The control console of a mobile robot needs a rear panel through which a technician can reach plugs and the back of a touch screen. The panel fits between two side walls 556.2 mm apart and runs from the deck to the underside of the console's top sheet, 624.2 mm up the slope; it leans forward by 3.4 degrees. The sides and top are 1.9 mm aluminium and are joined to it for good.

A sealed door of 548 x 508 mm closes the way in, with its middle 300 mm up from the deck. It is held by eight M4 screws: at 262 mm either side of its middle, at heights -230, 0 and 230, and on the centre line at 242 above and below. Its seal is 6 mm wide. Behind the panel a crate's rim stands only about 10 mm away. 100 are needed a year.

With 10 mm to the crate, and a door and its screw heads still to fit in, nothing on this panel may stand out far. So it stays flat: one sheet of 5052, 1.9 mm thick like the sheets it is welded to, cut by laser with no bends. It is 556.2 mm wide and 623.8 mm high, which leaves 0.4 mm above the deck so that the leaning edge does not rub on it.

The opening is 500 x 460 mm, which lets both arms in. That leaves 28 mm of panel at each side. In those strips the 6 mm seal runs next to the opening and the screws stand outside it, so the door's holes leak nothing inward. The panel's own eight holes do open into the console outside the seal, and only the screws' threads close them. Each screw therefore needs thread sealant, renewed whenever the door has been off.

A 1.9 mm sheet holds less than three turns of an M4 thread. The eight holes are therefore 7.1 mm, for pressed-in threaded standoffs that also set how far the seal is squeezed. The opening's corners are rounded to 15 mm, so that the seal can follow them.

The part in CadQuery (millimetres):

```python
"""Console back. In the plane of the rear face, about the door's middle."""

import math
import cadquery as cq

THIN = 1.9
SIDES = (1, -1)
DECK_TOP = 310
WAY_R = 15
CONSOLE_W = 560
FOOT_REAR = (135, DECK_TOP)
TOP_REAR = (172, 935)
DOOR_AT = 300
DOOR_WAY = (500, 460)
DOOR_LAP = 24
DOOR_STANDOFF_HOLE = 7.1
BACK_L = math.dist(TOP_REAR, FOOT_REAR)
DOOR_HOLES = [(s * (DOOR_WAY[0] + DOOR_LAP) / 2, k * DOOR_WAY[1] / 2) for s in SIDES for k in (-1, 0, 1)] + [(0, s * (DOOR_WAY[1] + DOOR_LAP) / 2) for s in SIDES]
INNER_W = CONSOLE_W - 2 * THIN
FRONT_LIFT = 0.4  # this leaning panel ends this far above the deck

door_way = cq.Workplane("XY").rect(*DOOR_WAY).extrude(-THIN).edges("|Z").fillet(WAY_R)
door_holes = cq.Workplane("XY").pushPoints(DOOR_HOLES).circle(DOOR_STANDOFF_HOLE / 2).extrude(-THIN)

back = (
    cq.Workplane("XY", origin=(0, FRONT_LIFT - DOOR_AT, -THIN))
    .box(INNER_W, BACK_L - THIN - FRONT_LIFT, THIN, centered=(True, False, False))
    .cut(door_way)
    .cut(door_holes)
)

result = back
```
